This block ends the travel of a linear-motor carriage if its control fails.
- Datum: the floor of a channel 60 wide and 10 deep in the machine's bed; x from the face that looks at the carriage.
- Bed: two M5 threads at x 6, 18 to each side of the middle.
- Carriages: the edge to be caught lies 32 to 48 above the channel's floor on one axis, 32 to 62 on the other.
- Buffer: bought rubber, 10 across and 8 long, with an M4 stud 7 long.
- Load: 1000 N at peak on the buffer, from 300 N of motor force and 0.4 J of moving mass, stopped by 2 mm of springy rubber.
- Clean, dry room; it stands near wafers.
- 240 a year: four in each machine.

A stop must not shift when it is hit, so I look at tipping first. The buffer goes at 40 high, the middle of the thinner carriage's edge. 1000 N there tips the block with 40 N m. The two M5 screws stand 6 mm from the far edge, so each sees about 3.3 kN, which its preload covers.

The block is 12 x 56 x 48, milled from 6061 flat bar and anodised, so it sheds nothing. At its foot, less the screw holes, the bending stress is about 37 MPa.

The screws go down through its whole height with their heads sunk 6 mm, so it needs no flange. The 10 mm counterbores leave 1 mm of wall on each side, above the main load. At 56 wide it drops into the 60 mm channel with play.

CAD program (FreeCAD, mm):

```python
"""Axis stop."""

import FreeCAD as App
import Part
from FreeCAD import Vector

CLEAR = {2: 2.4, 2.5: 2.9, 3: 3.4, 4: 4.5, 5: 5.5, 6: 6.6, 8: 9, 10: 11}
COUNTERBORE = {3: 6, 4: 8, 5: 10, 6: 11, 8: 15}
AXIS_STOP, AXIS_STOP_HOLES, BUFFER_Z = (12, 56, 48), [(6, -18), (6, 18)], 40


def counterbore(m, span, points, depth):
    """Holes for cap screws whose heads sink in at the first end of the span."""
    start, end = span
    way = Vector(0, 0, end - start)
    tools = []
    for x, y in points:
        base = Vector(x, y, start)
        tools.append(Part.makeCylinder(CLEAR[m] / 2, abs(end - start), base, way))
        tools.append(Part.makeCylinder(COUNTERBORE[m] / 2, depth, base, way))
    return tools


def make_axis_stop():
    thick, wide, high = AXIS_STOP
    axis_stop = Part.makeBox(thick, wide, high, Vector(0, -wide / 2, 0))
    for tool in counterbore(5, (high, 0), AXIS_STOP_HOLES, 6):
        axis_stop = axis_stop.cut(tool)
    axis_stop = axis_stop.cut(Part.makeCylinder(4 / 2, thick, Vector(0, 0, BUFFER_Z), Vector(1, 0, 0)))
    return axis_stop.removeSplitter()


result = make_axis_stop()
Part.show(result)
```
